This is the core of a driven wheel on a warehouse robot. Datum: the wheel's inner side plane and its axis.

- Tread: moulded onto the part, 136 mm inside, 45 mm wide.
- Shaft: 20 mm, ending 39.5 mm outboard of the datum, with a 6 x 6 x 16 mm round-ended key centred at 29.5 mm that stands 2.5 mm out of the shaft.
- A spacer ring of 27 mm outside diameter bears on the part at 21 mm.
- A fixed bearing housing, 60 mm in diameter, reaches 19 mm into the wheel.
- A flat cap, 112 mm across and 5 mm thick, is screwed to the shaft's end. It must clamp the part against the spacer and end flush with the wheel's outer side.
- Load 350 N, torque up to 25 N m both ways, 200 rpm.
- Indoor floors; 300 a year.

The housing reaches into the wheel, so the hub is a dish: a rim with a web set toward the outside. I turn it from 6061-T6 in two chuckings. The bore and the face that bears on the spacer are cut in the same one, so the wheel runs true. Then the holes are drilled and the keyway broached.

The inner recess is 120 mm across and 21 mm deep, 2 mm clear of the housing's end. The web runs from 21 to 40 mm. It ends 0.5 mm past the shaft, so the cap presses on the hub and not on the shaft.

At 25 N m the key pushes with 2,500 N on about 2.5 x 10 mm, or 100 MPa, which this alloy bears. Six 24 mm holes take some 140 g out of the web and leave 14 mm between them; the cap hides them. The outer recess is 126 mm across, so the 112 mm cap drops in freely.

The part in build123d (millimetres):

```python
"""Wheel hub."""

from build123d import *

WHEEL_W = 45
RIM_D = 136
RIM_BORE = 126
CAP_T = 5
BEARING = (20, 47, 14)
WHEEL_KEY = (6, 16, 214.5, 3.5)
HUB_WEB, HUB_DISH, HUB_HOLES = 21, 120, (6, 76, 24)
ADD = Mode.ADD
CUT = Mode.SUBTRACT
X = Vector(1, 0, 0)


def span(size, middle=0):
    return middle - size / 2, middle + size / 2


def ring(pcd, count=4, start=45):
    return [tuple((X * pcd / 2).rotate(Axis.Z, start + k * 360 / count))[:2] for k in range(count)]


def block(xs, ys, zs, mode=ADD):
    with Locations((sum(xs) / 2, sum(ys) / 2, sum(zs) / 2)):
        Box(*(abs(b - a) for a, b in (xs, ys, zs)), mode=mode)


def bores(d, plane, spots, depth, mode=CUT):
    """Holes from a plane: along its normal, or against it if depth is negative."""
    with BuildSketch(plane) as circles:
        with Locations(*spots):
            Circle(d / 2)
    extrude(circles.sketch, amount=depth, dir=plane.z_dir, mode=mode)


def outline(plane, points):
    """A closed sketch through (u, v) or (u, v, corner radius)."""
    clockwise = sum(a[0] * b[1] - a[1] * b[0] for a, b in zip(points, [*points[1:], points[0]])) < 0
    with BuildSketch() as flat:
        Polygon(*[p[:2] for p in points[::-1 if clockwise else 1]], align=None)
        for p in points:
            if len(p) > 2:
                fillet(flat.vertices().sort_by_distance((*p[:2], 0))[0], p[2])
    return plane * flat.face()


def turned(points, mode=ADD):
    """Revolves a half section of (radius, z) about z."""
    revolve(outline(Plane.XZ, points), Axis.Z, mode=mode)


def key_way_depth(key, d):
    return d / 2 - key[3] + key[0] + 0.3


def key_way(key, d, zs):
    """The groove for that key in a bore."""
    block((0, key_way_depth(key, d)), span(key[0]), zs, CUT)


r, bore, face = RIM_D / 2, BEARING[0] / 2, WHEEL_W - CAP_T
with BuildPart() as hub:
    turned([(bore + 0.5, HUB_WEB), (HUB_DISH / 2, HUB_WEB), (HUB_DISH / 2, 0), (r, 0), (r, WHEEL_W), (RIM_BORE / 2, WHEEL_W), (RIM_BORE / 2, face), (bore, face), (bore, HUB_WEB + 0.5)])
    bores(HUB_HOLES[2], Plane.XY, ring(HUB_HOLES[1], HUB_HOLES[0], 30), WHEEL_W)
    key_way(WHEEL_KEY, BEARING[0], (HUB_WEB, face))

result = hub.part
```
